This part carries the steel feed stud of a 27 MHz whip antenna on top of a buoy's lamp and insulates it from the steel flange below. Taking the flange's top face as datum, the flange has a 26 mm bore, 6.5 mm deep, with a counterbore for a 26 x 2.5 O-ring, and screw heads from 51 mm radius outward. The stud has a 16 mm stem, sealed by a 16 x 2 O-ring, under a 38 mm collar with two flats 32 mm apart. Springs clamp the stack with 3.7 kN for years. A 4 x 8 mm pin keys each joint against turning and stands 3 mm deep in a 3.5 mm deep hole in the steel: at 25 mm radius in the flange and, opposite, at 15 mm in the collar. Spray and sun reach it; 100 a year.

Acetal takes up little water, insulates well at 27 MHz and turns cleanly from rod. The plain grade chalks and cracks in the sun, though, so the rod is a UV-stabilised grade, and not an antistatic one, which would conduct. Like any acetal it creeps, so the pressure must stay low: under the collar, outside the O-ring's seat, about 690 mm² carry 3.7 kN, or 5.4 MPa.

The body is 12 mm high. From a 76 mm base with a 4 mm rim it tapers to the collar's 38 mm. The cone sheds water and makes the surface path from stud to flange about 25 mm long, and the base stays clear of the screw heads.

A 25.8 mm pilot, 6 mm long, centres it in the flange and ends inside the bore. The stem's O-ring lies in a counterbore in the top face. Both pin holes are 3.9 mm, so the pins press in, and blind, so that no water passes along them.

The model, in OpenSCAD:

```openscad
// Insulator, turned from UV-stabilised acetal rod, not an antistatic grade.

$fn = 180;
eps = 0.01;

SEAL_DEPTH = [[1.5, 1.15], [2, 1.5], [2.5, 1.95], [4, 3.2], [5, 3.9]];  // O-ring cord: depth of its seat
SEAL_WIDTH = [[1.5, 2], [2, 2.6], [2.5, 3.3], [4, 5.2], [5, 6.6]];  // O-ring cord: width of its seat
EDGE = 0.5;  // lead-in and edge break
PLAY = 0.2;  // on the diameter of a machined pilot
INSULATOR_D = 76;
INSULATOR_TOP_D = 38;
INSULATOR_H = 12;
INSULATOR_RIM = 4;
INSULATOR_PILOT_D = 26;
INSULATOR_PILOT = 6;
FEED_D = 16;
FEED_SEAL = [16, 2];
PIN_SEAT = 3.9;
PIN_IN_ACETAL = 5;
COLLAR_PIN = [15, 0];
FLANGE_PIN = [-25, 0];

// A blind hole from a top face, with the drill's point.
module drilled(d, top, depth) {
    translate([0, 0, top])
        rotate_extrude()
            polygon([
                [0, eps],
                [0, -depth - 0.3 * d],
                [d / 2, -depth],
                [d / 2, eps]
            ]);
}

function seal_seat_d(seal) = seal[0] + 2 * lookup(seal[1], SEAL_WIDTH);

// The counterbore of an O-ring that lies round a pilot or a shank.
module seal_seat(seal, top) {
    depth = lookup(seal[1], SEAL_DEPTH);
    translate([0, 0, top - depth])
        cylinder(d = seal_seat_d(seal), h = depth + eps);
}

module body() {
    pilot_r = (INSULATOR_PILOT_D - PLAY) / 2;
    rotate_extrude()
        polygon([
            [0, -INSULATOR_PILOT],
            [pilot_r - EDGE, -INSULATOR_PILOT],
            [pilot_r, -INSULATOR_PILOT + EDGE],
            [pilot_r, 0],
            [INSULATOR_D / 2, 0],
            [INSULATOR_D / 2, INSULATOR_RIM],
            [INSULATOR_TOP_D / 2, INSULATOR_H],
            [0, INSULATOR_H]
        ]);
}

difference() {
    body();
    translate([0, 0, -INSULATOR_PILOT - eps])
        cylinder(d = FEED_D + PLAY, h = INSULATOR_PILOT + INSULATOR_H + 2 * eps);
    seal_seat(FEED_SEAL, INSULATOR_H);
    translate(FLANGE_PIN)
        rotate([180, 0, 0])
            drilled(PIN_SEAT, 0, PIN_IN_ACETAL);
    translate(COLLAR_PIN)
        drilled(PIN_SEAT, INSULATOR_H, PIN_IN_ACETAL);
}
```
